The rear of a welding robot's base has a 220 x 88 mm window. This plate closes it and carries all connections. The datum is the window's centre, x to the right and y up, seen from inside.

- Base: eight M5 threads at x ±40 and ±121, y ±52, under a gasket.
- Two round sockets, 41 mm bodies, at (-78, -16) and (-16, -16); each has four M3 screws on a 56.1 mm circle, at 45°.
- Battery box outside: M3 screws at (24, 8) and (100, 8); its lead passes at (62, 8) in a grommet for an 8 mm hole.
- Circuit board inside: M3 standoffs at x 28 and 96, y -14 and 30.
- Earth screw M5 at (-46, 26); grease union M10 x 1 at (62, -33).
- Room: 270 x 140 mm.
- Spatter and dust, IP54; 400 a year.

Sockets, battery box, board, earth and union all screw onto this plate, so it should hold the threads itself, without loose nuts inside the base. That decides its thickness. In 6.35 mm of steel the M10 x 1 union gets six turns and the M5 earth screw nearly eight.

S235 is laser-cut to 262 x 120 mm, which leaves a rim of 21 mm at the sides and 16 mm above and below the window for gasket and screws. The thick plate also stays flat between screws up to 104 mm apart, so the gasket is pressed evenly.

The laser cuts the eight 5.5 mm screw holes, the two 41.5 mm socket holes and the 8 mm lead hole. The threads are tapped afterwards. Tumbling breaks the edges, and 8 µm of zinc keeps rust off while the earth screw still finds a conducting face.

CAD program (build123d, mm):

```python
"""Connector plate."""

import math
from collections import namedtuple
from build123d import *

Facing = namedtuple("Facing", "name axis box start end")
Pocket = namedtuple("Pocket", "name axis box r start end")
Slot = namedtuple("Slot", "name axis spots d start end")  # from one spot to the other
Bore = namedtuple("Bore", "name axis spots d start end cored lead play bevel", defaults=(0, None, 0, None))
Ream = namedtuple("Ream", "name axis spots d start end")
Sink = namedtuple("Sink", "name axis spots d start end")
Tap = namedtuple("Tap", "name axis spots d start end through pitch", defaults=(False, None))


def polar(r, angle, centre=(0, 0)):
    return centre[0] + r * math.cos(math.radians(angle)), centre[1] + r * math.sin(math.radians(angle))


def ring(circle, count, first=0, centre=(0, 0)):
    return [polar(circle / 2, first + 360 * k / count, centre) for k in range(count)]


def corners(u0, u1, v0, v1, r):
    """A rounded rectangle, as the circles that an outline runs round."""
    return [(u0 + r, v0 + r, r), (u1 - r, v0 + r, r), (u1 - r, v1 - r, r), (u0 + r, v1 - r, r)]


LEAD = 0.5
PITCH = {3: 0.5, 4: 0.7, 5: 0.8, 6: 1, 8: 1.25, 10: 1.5, 12: 1.75, 16: 2}
CLEAR = {3: 3.4, 4: 4.5, 5: 5.5, 6: 6.6, 8: 9, 10: 11, 16: 17.5}
PANEL_W = 262
PANEL_H = 120
PANEL_T = 6.35
PANEL_SPOTS = [(u, v) for u in (-121, -40, 40, 121) for v in (-52, 52)]
SOCKET_SPOTS = [(-78, -16), (-16, -16)]
SOCKET_D = 41
SOCKET_CIRCLE = 56.1
BOARD_AT = (62, 8)
BOARD_W = 76
BOARD_H = 52
BOARD_SPOTS = [(u * (BOARD_W / 2 - 4), v * (BOARD_H / 2 - 4)) for u in (-1, 1) for v in (-1, 1)]
BATTERY_SPOTS = [(BOARD_AT[0] + u, BOARD_AT[1]) for u in (-38, 38)]
EARTH_SPOT, CELL_HOLE, OUTLET_SPOT = (-46, 26), 8, (62, -33)
SUB = Mode.SUBTRACT


def point(axis, spot, level):
    u, v = spot[:2]
    return Vector({"x": (level, u, v), "y": (u, level, v), "z": (u, v, level)}[axis])


def plane(axis, level):
    """The sketch plane across an axis, whose coordinates are those of a spot."""
    return {"x": Plane.YZ.offset(level), "y": Plane.XZ.offset(-level), "z": Plane.XY.offset(level)}[axis]


def at(axis, spot, level, way=1, turn=0):
    """A place whose z points along the axis (way 1) or against it, with its x at the angle turn among the spots."""
    return Plane(point(axis, spot, level), point(axis, polar(1, turn), 0), point(axis, (0, 0), way)).location


def sign(value):
    return 1 if value > 0 else -1


def tangents(circles, inset=0):
    """For a line drawn anticlockwise round circles (u, v, r; r negative in a hollow): where it meets, passes and leaves each."""
    circles = [(u, v, r - inset if r else 0) for u, v, r in circles]
    ways = [math.degrees(math.atan2(b[1] - a[1], b[0] - a[0]) - math.asin((b[2] - a[2]) / math.dist(a[:2], b[:2]))) - 90
            for a, b in zip(circles, circles[1:] + circles[:1])]
    out = []
    for c, first, last in zip(circles, ways[-1:] + ways, ways):
        sweep = (last - first) % 360 if c[2] >= 0 else -((first - last) % 360)
        out.append([polar(c[2], first + sweep * k / 2, c) for k in range(3)])
    return out


def outline(circles, inset=0):
    arcs, edges = tangents(circles, inset), []
    for arc, after in zip(arcs, arcs[1:] + arcs[:1]):
        if math.dist(arc[0], arc[2]) > 1e-6:
            edges.append(Edge.make_three_point_arc(*arc))
        edges.append(Edge.make_line(arc[2], after[0]))
    return Face(Wire(edges))


def prism(axis, shape, start, end, draft=0, edge=0, inset=0):
    """An outline (or the circles of one) drawn along an axis; it narrows toward its end, whose edge is rounded."""
    face, height = shape if isinstance(shape, Face) else outline(shape, inset), abs(end - start)
    solid = Solid.extrude_taper(face, (0, 0, height), draft) if draft else Solid.extrude(face, (0, 0, height))
    if edge:
        solid = solid.fillet(edge, solid.faces().sort_by(Axis.Z)[-1].edges())
    if (end > start) == (axis == "y"):
        solid = solid.mirror(Plane.XY)
    return solid.moved(plane(axis, start).location)


def polygon(points):
    return Face(Wire.make_polygon(points))


def turned(profile, axis="z", spot=(0, 0)):
    """A closed profile of (diameter, level) revolved about an axis through a spot."""
    return Solid.revolve(polygon([(d / 2, 0, z) for d, z in profile]), 360, Axis.Z).moved(at(axis, spot, 0))


def tap_drill(cut):
    return round(cut.d - (cut.pitch or PITCH[cut.d]) + 0.01, 1)


def ream_drill(cut):
    return round(cut.d - (0.2 if cut.d < 13 else 0.5), 1)


def drilled_past(cut):
    """How far the drill's full diameter goes past a blind thread or dowel seat."""
    return 1 if isinstance(cut, Ream) else 2.5 * (cut.pitch or PITCH[cut.d])


def cutters(cut):
    """The solids that a cut takes away."""
    way, depth = sign(cut.start - cut.end), abs(cut.start - cut.end)
    if isinstance(cut, Facing):
        u0, u1, v0, v1 = cut.box
        return [prism(cut.axis, polygon([(u0, v0), (u1, v0), (u1, v1), (u0, v1)]), cut.start + way, cut.end)]
    if isinstance(cut, Pocket):
        return [prism(cut.axis, corners(*cut.box, cut.r), cut.start + way * LEAD, cut.end)]
    if isinstance(cut, Slot):
        return [prism(cut.axis, [(*spot, cut.d / 2) for spot in cut.spots], cut.start + way * LEAD, cut.end)]
    side = [(cut.d, LEAD), (cut.d, -depth), (0, -depth)]
    if isinstance(cut, Bore) and cut.lead is not None:
        mouth, d, bevel = (cut.lead - cut.start) * way, cut.d + cut.play, cut.bevel or LEAD
        side = [(d + 2 * bevel, LEAD), (d + 2 * bevel, mouth), (d, mouth - bevel), (d, -depth), (0, -depth)]
    elif isinstance(cut, Sink):
        side = [(cut.d, 0), (cut.d - 2 * depth, -depth), (0, -depth)]
    elif isinstance(cut, Ream) or isinstance(cut, Tap) and not cut.through:
        core, floor = tap_drill(cut) if isinstance(cut, Tap) else ream_drill(cut), -depth - drilled_past(cut)
        side = [*side[:2], (core, -depth), (core, floor), (0, floor - 0.18 * core)]
    tool = turned([(0, side[0][1]), *side])
    return [tool.moved(at(cut.axis, spot, cut.start, way, 23)) for spot in cut.spots]


def machine(cuts):
    """Takes the cuts out of the part that is being built."""
    add([tool for cut in cuts for tool in cutters(cut)], mode=SUB)


def pierced(shape, *sets):
    """A flat outline less sets of (spots, diameter)."""
    return Face(shape.outer_wire(), [Wire.make_circle(d / 2, Plane((*spot, 0))) for spots, d in sets for spot in spots])


def square(w, h, r):
    return outline(corners(-w / 2, w / 2, -h / 2, h / 2, r))


SOCKET_SCREWS = [spot for centre in SOCKET_SPOTS for spot in ring(SOCKET_CIRCLE, 4, 45, centre)]
STANDOFF_SPOTS = [(BOARD_AT[0] + u, BOARD_AT[1] + v) for u, v in BOARD_SPOTS]
PANEL_THREADS = [Tap("sockets, battery box and standoffs", "z", SOCKET_SCREWS + BATTERY_SPOTS + STANDOFF_SPOTS, 3, PANEL_T, 0, True),
                 Tap("earth", "z", [EARTH_SPOT], 5, PANEL_T, 0, True), Tap("grease outlet", "z", [OUTLET_SPOT], 10, PANEL_T, 0, True, 1)]


def connector_plate_flat():
    return pierced(square(PANEL_W, PANEL_H, 5), (PANEL_SPOTS, CLEAR[5]), (SOCKET_SPOTS, SOCKET_D + 0.5), ([BOARD_AT], CELL_HOLE))


with BuildPart() as part:
    extrude(connector_plate_flat(), PANEL_T, dir=(0, 0, 1))
    machine(PANEL_THREADS)

result = part.part
```
